This part joins the upper arm tube of a welding robot to its elbow housing. The joint to the tube may be permanent; the housing must come off.

Datum: the housing's face, heights into the tube.
- Housing: Ø35 centring bore, eight M6 threads on a 72 mm circle from 22.5°, and a Ø6 dowel at 90° on the same circle, standing 7 mm out
- Tube: Ø105 bore, 40 mm long from the face, wall about 5 mm
- M6 cap screws are driven from the tube's far end
- A harness plug of 22 × 8.5 mm passes through the middle
- Bending: about 350 N m, from 220 N m in the elbow's plane (its drive's 204 N m peak and about 22 kg at 66 mm) and 270 N m across it (the base drive's 500 N m peak at 1,400 mm reach, 766 mm of it beyond the face)
- Twist: at most the base drive's peak, 500 N m
- Indoors, sealed from splashes
- 500 a year

The part is round and needs 500 pieces a year, so I turn it from 6061-T6 and drill it. It is a cup: an 8 mm floor bolts to the housing, and a sleeve 39.5 mm long fills the tube's seat.

The sleeve is Ø104.9, which leaves 0.05 mm all round for epoxy. At 500 N m the bond carries 500 / 0.0525 = 9.5 kN over some 12,500 mm², about 0.8 MPa. Two Ø8 cross pins, 22 mm from the face, fix the angle and can carry the twist alone. Each pin ends below the skin and then presses on some 3.7 mm of the tube's wall with 4,760 / (8 × 3.7) = 160 MPa, which 6061-T6 stands. The bending pulls the most loaded screw with 4 × 350 / (8 × 0.072) = 2.4 kN, well below the 9 kN or so to which an M6 of class 8.8 is tightened. The twist asks more of this face: at a friction of 0.15 the screws hold 8 × 9 × 0.15 × 36 = 390 N m of the 500. The dowel takes the other 110 N m, 3.1 kN at 36 mm, and presses on some 6.4 mm of its hole with 3,100 / (6 × 6.4) = 81 MPa, which 6061-T6 stands too.

The Ø34.92 spigot has 0.08 mm of play, because the dowel beside it also locates. A Ø28 hole passes the plug, whose diagonal is 23.6 mm. The Ø95 inside leaves the screw heads and the driver free.

The bolted faces alone don't seal the seam at the housing's face, where splashes could creep in to the screws and the bore. So a thin bead of silicone sealant goes along the middle of the tube's end before it meets the housing. There it stays clear of the epoxy, which silicone would spoil, and leaves the bolted faces dry. The housing still comes off, and gets a fresh bead when it goes back on.

The model, in FreeCAD:

```python
"""Arm head."""

import math

import FreeCAD as App
import Part
from FreeCAD import Vector

BOND = 0.1
LEAD_IN = 0.5
PILOT_PLAY = 0.08  # of a pilot that has a dowel beside it, for the scatter of the distance between them
CLEARANCE = {3: 3.4, 4: 4.5, 5: 5.5, 6: 6.6, 8: 9, 10: 11}

ARM_SEAT = 105
ARM_SEAT_DEPTH = 40
HEAD_T, HEAD_BORE, HEAD_PILOT, HEAD_CIRCLE, HEAD_SCREW = 8, 95, 35, 72, (6, 18)
ARM_DOWEL = (6, 14)
HEAD_DOWEL_ANGLE = 90
HEAD_PIN = (8, 10)
HEAD_PIN_Z = 22
HEAD_PIN_ANGLES = (15, 105)


def chamfered(profile):
    """The corners (diameter, z) of a turned profile; a third number chamfers that corner."""
    out = []
    for before, here, after in zip(profile[-1:] + profile[:-1], profile, profile[1:] + profile[:1]):
        if len(here) == 2:
            out.append(here)
            continue
        for other in (before, after):
            share = here[2] / math.hypot((other[0] - here[0]) / 2, other[1] - here[1])
            out.append((here[0] + (other[0] - here[0]) * share, here[1] + (other[1] - here[1]) * share))
    return out


def half_section(profile):
    """A profile as a face to revolve about Z."""
    corners = [Vector(d / 2, 0, z) for d, z in chamfered(profile)]
    return Part.Face(Part.makePolygon(corners + corners[:1]))


def polar(radius, angle, z=0):
    return Vector(radius * math.cos(math.radians(angle)), radius * math.sin(math.radians(angle)), z)


def around(circle, angles, z=0):
    """Places on a bolt circle."""
    return [polar(circle / 2, angle, z) for angle in angles]


def spaced(count, first=0):
    return [first + 360 * k / count for k in range(count)]


def head_dowel_place(z=0):
    return polar(HEAD_CIRCLE / 2, HEAD_DOWEL_ANGLE, z)


def head_angles():
    return spaced(8, 22.5)


def head_pin_holes(d):
    """Holes for the cross pins that clock and lock the bonded arm head, from a diameter d inward. HEAD_PIN_ANGLES are in the tube's frame, whose z starts at the arm's other end; in the arm head's own frame they lie at -15 and -105 degrees."""
    return [Part.makeCylinder(HEAD_PIN[0] / 2, 10, polar(d / 2, -angle, HEAD_PIN_Z), -polar(1, -angle)) for angle in HEAD_PIN_ANGLES]


def arm_head_profile():
    way = HEAD_PILOT - 7
    return [(way, -3, LEAD_IN), (HEAD_PILOT - PILOT_PLAY, -3, LEAD_IN), (HEAD_PILOT - PILOT_PLAY, 0), (ARM_SEAT - BOND, 0, LEAD_IN), (ARM_SEAT - BOND, ARM_SEAT_DEPTH - 0.5, 1), (HEAD_BORE, ARM_SEAT_DEPTH - 0.5, LEAD_IN), (HEAD_BORE, HEAD_T), (way, HEAD_T, 1)]


# The seam at z = 0 is sealed at assembly, by a bead of silicone sealant on the tube's end
part = half_section(arm_head_profile()).revolve(Vector(0, 0, 0), Vector(0, 0, 1), 360)
holes = [Part.makeCylinder(CLEARANCE[HEAD_SCREW[0]] / 2, HEAD_T, place) for place in around(HEAD_CIRCLE, head_angles())]
holes.append(Part.makeCylinder(ARM_DOWEL[0] / 2, HEAD_T, head_dowel_place()))
holes += head_pin_holes(ARM_SEAT)

result = part.cut(holes)
Part.show(result)
```
